- Outboard ring of a rover wheel. It carries the ends of the tread bars and joins them to the spoke disc.
- Datum: the wheel's middle plane. The wheel is 127 mm wide.
- Twelve aluminium bars, 19 mm wide and 119 long, lie across the wheel on a 210 mm circle, centred on the datum. They are evenly spaced and fixed for good.
- The spoke disc is 201.8 mm across and 7.9 thick, its middle 56 mm outboard. It has six M4 threads in its edge, evenly spaced between bars, and must come out for repair.
- Some wheels have a rubber band, 127 mm wide, glued over the bars, whose faces then stand 3.2 mm above the rim.
- Wheel load 190 N; peak drive torque 22 N m.
- Four a year, for sand and rock.

The bars are aluminium and stay for good, so the rim is 6061-T6 tube and they are welded to it. I turn it to 210 mm outside, so that every bar meets a true circle, and leave the bore at 200 until the bars are on, because their welds can pull so thin a ring out of round by more than the disc's play. Then I turn it to 202 inside, which lets the disc slip in with 0.1 mm all round.

It is 30 mm wide and ends flush with the wheel's outer face. That gives the bars a long weld and surrounds the disc completely.

The wall is 4 mm. If this ring took the whole 190 N at one point with no help from the disc, it would bend with about 6.2 N m, or 91 MPa at a screw hole. That still suits metal softened by welding.

Six 4.5 mm radial holes, 7.5 mm from the outer edge, take M4 button screws into the disc. Their heads are 2.2 mm high and stay below the rubber. But a whole band, once glued on, would cover them and lock the disc in. So I ask the band's designer for six 9 mm holes right through it, 7.5 mm from its outer edge, cut before gluing and set over the heads. Each 7.6 mm head then comes out with 0.7 mm to spare all round, and 3 mm of rubber is left at the edge. Peak torque puts only 22 / (6 × 0.105) = 35 N on each screw.

The model, in OpenSCAD:

```openscad
// Outer rim.

$fn = 96;

T8 = 7.94;
CLEAR_4 = 4.5;
WHEEL_W = 127;
RIM_D = 210;
RIM_WALL = 4;
RIM_OUTER_W = 30;
SPOKES = 6;
SPOKE_Z = 52;
eps = 0.01;

// The (radius, z) outline of a ring, anticlockwise, with its corners chamfered.
module half_section(outside, inside, from, to, edge) {
    r = outside / 2;
    bore = inside / 2;
    polygon([
        [bore + edge, from], [r - edge, from],
        [r, from + edge], [r, to - edge],
        [r - edge, to], [bore + edge, to],
        [bore, to - edge], [bore, from + edge]
    ]);
}

// Holes that go in from radius r towards the axis.
module radial_holes(count, r, z, start, d, depth) {
    for (k = [0 : count - 1])
        rotate([0, 0, start + 360 * k / count])
            translate([r + eps, 0, z])
                rotate([0, -90, 0])
                    cylinder(d = d, h = depth + eps);
}

z0 = WHEEL_W / 2 - RIM_OUTER_W;

difference() {
    rotate_extrude($fn = 360)
        half_section(RIM_D, RIM_D - 2 * RIM_WALL, z0, WHEEL_W / 2, 0.8);
    radial_holes(SPOKES, RIM_D / 2, SPOKE_Z + T8 / 2, 30, CLEAR_4, RIM_WALL + 1);
}
```
